Design the facing that touches the cartons on a clamping gripper. Two jaws squeeze a row of cartons, 20 kg at most, from both sides with 650 N each, and every jaw has two flat steel fingers that share its force.

A finger is 293 wide. Measured up from its tip and out from its centre line, it has six upright slots, 9 wide, at x = ±23, ±69 and ±115, from 19.5 to 180.5 high; they must stay open. Screw heads 10 across and 6 high stand on the same face at 222 high. The cartons are dry card with print on them, and mustn't slip or be marked when the arm speeds up. The hall is dry and at room temperature. One gripper takes four facings, which makes 160 a year, and a worn one should be easy to replace.

Grip comes first. Four pads press with 325 N each, so holding 20 kg at rest takes a friction of 196 / 1,300 = 0.15. Natural rubber on dry card gives several times that, which leaves the rest for acceleration. Ordinary black sheet can smudge the print, though, so the pads are of a pale, non-marking natural rubber, filled with silica or chalk instead of carbon black. It wears somewhat faster than black sheet, so the pads are changed rather more often.

I cut the pad by laser from 3 mm sheet, so it needs no mould, wash off the soot that the laser leaves on its edges, which would smudge print too, and glue it to the finger. It is 291 wide and 205 high, set back 1 mm from the finger's sides and tip so that no rubber edge hangs over and peels. The six slots repeat the finger's own. About 51,000 mm² is left, and where card covers all of it the pressure is only 325 / 51,000 = 0.006 MPa. A carton 200 high is picked with its top 117 over the tips and covers about 28,500 mm², which makes 325 / 28,500 = 0.011 MPa, still too little to dent card.

The top edge stops at 206, 11 mm below the screw heads. Those heads are 6 high and stand 3 mm proud of the rubber, so a carton's top must stay below 217 over the tips. Tall cartons are therefore gripped higher up their sides.

The part in OpenSCAD (millimetres):

```openscad
// Jaw pad.
// The facing of a finger, of pale natural rubber without carbon black; y points up, and the finger's tip lies at y = -547

$fn = 96;

PAD_T = 3;
HANGER_BOTTOM = -349;
FINGER_TIP = -547;
FINGER_WIDTH = 293;

eps = 0.01;

module oblong(x0, x1, y0, y1, r) {
    translate([x0 + r, y0 + r])
        offset(r = r)
            square([x1 - x0 - 2 * r, y1 - y0 - 2 * r]);
}

module slot(x0, y0, x1, y1, width) {
    hull() {
        translate([x0, y0]) circle(d = width);
        translate([x1, y1]) circle(d = width);
    }
}

module finger_slots() {
    for (k = [0:5]) {
        x = -115 + 46 * k;
        slot(x, FINGER_TIP + 24, x, HANGER_BOTTOM - 22, 9);
    }
}

module jaw_pad() {
    difference() {
        linear_extrude(height = PAD_T)
            oblong(1 - FINGER_WIDTH / 2, FINGER_WIDTH / 2 - 1, FINGER_TIP + 1, HANGER_BOTTOM + 8, 4);
        translate([0, 0, -eps])
            linear_extrude(height = PAD_T + 2 * eps)
                finger_slots();
    }
}

jaw_pad();
```
